Slurry of silicon in deionised water, about 4 L/min, leaves a dicing saw through two identical spigots joined by a hose, 400 a year. The first starts flush with the inside of the sump's back wall, its bore level with the top of the sump's floor; that floor is 1.52 mm thick and slides over a frame member when the case is fitted, so nothing may hang below its underside. The second passes through the 1.5 mm rear panel and takes the building's 38 mm drain hose outside, and every hose is held by a clip 9 mm wide, with 30 mm of lap for those inside the machine.

Both places need a plain round stub for a 38 mm hose, so the spigot is a length of 304 tube, 38.1 outside, sawn square and passivated after welding. A hose of that bore pushes on directly, and the clip makes the grip.

The wall is 1.5. With the bore level with the sump's floor, the tube's lowest line then stays just within the floor's 1.52, and the case still slides over the frame. A thicker wall would hang below and catch. Only 0.02 is to spare, and a tube's wall varies by some 0.15. So the first spigot is set for welding by its underside, level with the floor's, even if its bore then stands a tenth or two high, and the weld below is dressed flush.

The bore of 35.1 has 968 mm², so 4 L/min needs only 67,000 / 968 = 69 mm/s when it runs full.

One length of 90 serves both places. At the rear panel 70 lies inside, which is ample for the lap of 30. That leaves 18 outside: room for the clip, but a short seat for the building's hose, so its hold is to be tested.

The model, in build123d:

```python
"""Drain spigot."""

from build123d import *

DRAIN_D = 38.1
SPIGOT_L = 90
SPIGOT_WALL = 1.5


def outline(points):
    """A face through (u, v), or (u, v, radius) at a rounded corner."""
    area = sum(a[0] * b[1] - b[0] * a[1] for a, b in zip(points, points[1:] + points[:1]))
    with BuildSketch(mode=Mode.PRIVATE) as sketch:
        Polygon(*[p[:2] for p in points[::1 if area > 0 else -1]], align=None)
        for u, v, radius in (p for p in points if len(p) == 3):
            fillet(sketch.vertices().sort_by_distance((u, v, 0))[0], radius)
    return sketch.sketch


def oblong(us, vs, radius=None):
    return [(u, v, radius) if radius else (u, v) for u, v in ((us[0], vs[0]), (us[1], vs[0]), (us[1], vs[1]), (us[0], vs[1]))]


def turned(profile, axis="Z", mode=Mode.ADD):
    """Revolves (radius, height) about Z, or (radius, y) about Y."""
    plane, line = {"Z": (Plane.XZ, Axis.Z), "Y": (Plane.XY, Axis.Y)}[axis]
    revolve(plane * outline(profile), line, mode=mode)


def sleeve(outer, inner, span, axis="Z"):
    turned(oblong((inner / 2, outer / 2), span), axis)


with BuildPart() as p:
    sleeve(DRAIN_D, DRAIN_D - 2 * SPIGOT_WALL, (0, SPIGOT_L))

result = p.part
```
